- Covers the top of one steered leg on a remote controlled mower, at the end of an arm of the hood. 800 a year.
- Datum: mower's centre on the ground; r runs out along the arm, z up.
- Beneath it a pulley and belt turn about r = 502: 60 mm radius, with a screw head up to z = 479.
- The hood's arm ends at r = 392. Its underside there is at z = 516 in the middle, and 102 mm to each side at z = 387. The two are to lift off as one.
- A steel floor, 83 mm in radius about r = 510, lies at z = 388 to 390.
- One M6 screw in a 10 mm sleeve holds it at r = 426.
- A rubbing strip is held by three M5 screws at z = 404: one on the nose, one on each flank.
- Sun, rain, branches.

The cover has to clear a turning belt, shed branches and lift off with the hood. I vacuum form it from ASA, which stands sunlight, with a 3 mm wall.

The nose has 88 mm radius about r = 510, which leaves about 2 mm round the floor. The flanks widen by 5.5° toward the hood, and all sides lean in 3° so that the cover leaves its raised tool. The upper edge is rounded to 15 mm.

At r = 502 the outside is at z = 490, so the inside clears the screw head by 8 mm. The open end starts at r = 380 and slips 12 mm under the hood, about 3 mm below it in the middle: room for a bead of adhesive.

The M6 hole is 14 mm, which gives the plastic 2 mm all round the sleeve to grow. The strip's holes are 6 mm for the same reason.

The M6 hole needs most of that. Hood and cover are one piece, screwed down on all four arms, so they grow from the mower's centre. ASA grows by about 0.095 mm per metre and kelvin and the steel frame by 0.012, so 40 K of sun moves the hole by 0.426 × 0.083 × 40 = 1.4 mm. In a 12 mm hole, with 1 mm all round, the plastic would jam against the sleeve 0.4 mm too soon; 14 mm leaves 0.6 mm to spare. The screw's 30 mm washer still covers the hole.

The model, in CadQuery:

```python
"""Lobe cover."""

from math import cos, radians, sin, tan
import cadquery as cq

HOOD_Z, HOOD_WALL, DRAFT = 387, 3, 3
LOBE_AT, LOBE_R, LOBE_START, LOBE_FLANK, LOBE_SHOULDER = 510, 88, 380, 5.5, 15
LOBE_TOP = [(330, 538), (392, 513), (440, 499), (502, 490), (560, 485), (630, 481)]
BAND_SCREW_Z = 404
FLANK_SCREW = 40
HOOD_SCREW, HOOD_HOLE, BAND_HOLE = 426, 14, 6      # on each lobe; holes with room for the plastic to grow


def polar(r, angle, about=(0, 0)):
    return about[0] + r * cos(radians(angle)), about[1] + r * sin(radians(angle))


def crown_line(rows):
    return cq.Edge.makeSpline([cq.Vector(*p) for p in rows])


def under_crown(rows, inset):
    """Half section of all that lies under a crown line, lowered by inset square to it."""
    line = crown_line(rows)
    points = []
    for k in range(15):
        p, d = line.positionAt(k / 14), line.tangentAt(k / 14)
        points.append((p.x + d.y * inset, p.y - d.x * inset))
    return (
        cq.Workplane("XZ")
        .spline(points, tangents=[line.tangentAt(0), line.tangentAt(1)])
        .lineTo(points[-1][0], 300)
        .lineTo(points[0][0], 300)
        .close()
    )


def on_lobe(r):
    """The plane that touches a lobe's top at that distance along its arm."""
    line, t = crown_line(LOBE_TOP), 0.5
    for _ in range(8):
        t += (r - line.positionAt(t).x) / line.Length()
    p, d = line.positionAt(t), line.tangentAt(t)
    return cq.Plane(origin=(p.x, 0, p.y), xDir=(d.x, 0, d.y), normal=(-d.y, 0, d.x))


HOOD_WASHER = cq.Workplane(on_lobe(HOOD_SCREW)).workplane(offset=0.6)


def lobe_plan(r, start, z):
    """A round nose and two straight flanks that widen toward the hood."""
    x, y = polar(r, 90 - LOBE_FLANK, (LOBE_AT, 0))
    wide = y + (x - start) * tan(radians(LOBE_FLANK))
    return (
        cq.Workplane("XY", origin=(0, 0, z))
        .moveTo(x, y)
        .threePointArc((LOBE_AT + r, 0), (x, -y))
        .lineTo(start, -wide)
        .lineTo(start, wide)
        .close()
        .val()
    )


def band_screws(r):
    """The nose screw and the two flank screws of a lobe, r from its middle; z points out."""
    nose = cq.Location(cq.Plane(origin=(LOBE_AT + r, 0, BAND_SCREW_Z), xDir=(0, 0, 1), normal=(1, 0, 0)))
    sides = [
        cq.Location((LOBE_AT, 0, 0))
        * cq.Location((0, 0, 0), (0, 0, 1), s * (90 - LOBE_FLANK))
        * cq.Location((-LOBE_AT, s * FLANK_SCREW, 0))
        * nose
        for s in (1, -1)
    ]
    return [nose, *sides]


def lobe_body(inset, drop=0):
    lean = tan(radians(DRAFT))
    plans = [lobe_plan(LOBE_R - inset - h * lean, LOBE_START - 30, HOOD_Z + h) for h in (-drop, 180)]
    crown = (
        under_crown(LOBE_TOP, inset)
        .revolve(360, (0, 0), (0, 1))
        .rotate((0, 0, 0), (0, 0, 1), 180)
    )
    return (
        cq.Workplane(obj=cq.Solid.makeLoft(plans, True))
        .intersect(crown)
        .edges()
        .filter(lambda e: e.BoundingBox().zmin > HOOD_Z + 20 and e.BoundingBox().xmax > LOBE_START)
        .fillet(LOBE_SHOULDER - inset)
    )


cover = lobe_body(0).cut(lobe_body(HOOD_WALL, 10))
cover = cover.cut(cq.Workplane("XY", origin=(LOBE_START - 50, 0, HOOD_Z + 50)).box(100, 400, 400))
for screw in band_screws(LOBE_R):
    cover = cover.cut(cq.Workplane(cq.Plane(screw)).circle(BAND_HOLE / 2).extrude(10, both=True))
cover = cover.cut(HOOD_WASHER.circle(HOOD_HOLE / 2).extrude(10, both=True))

result = cover
```
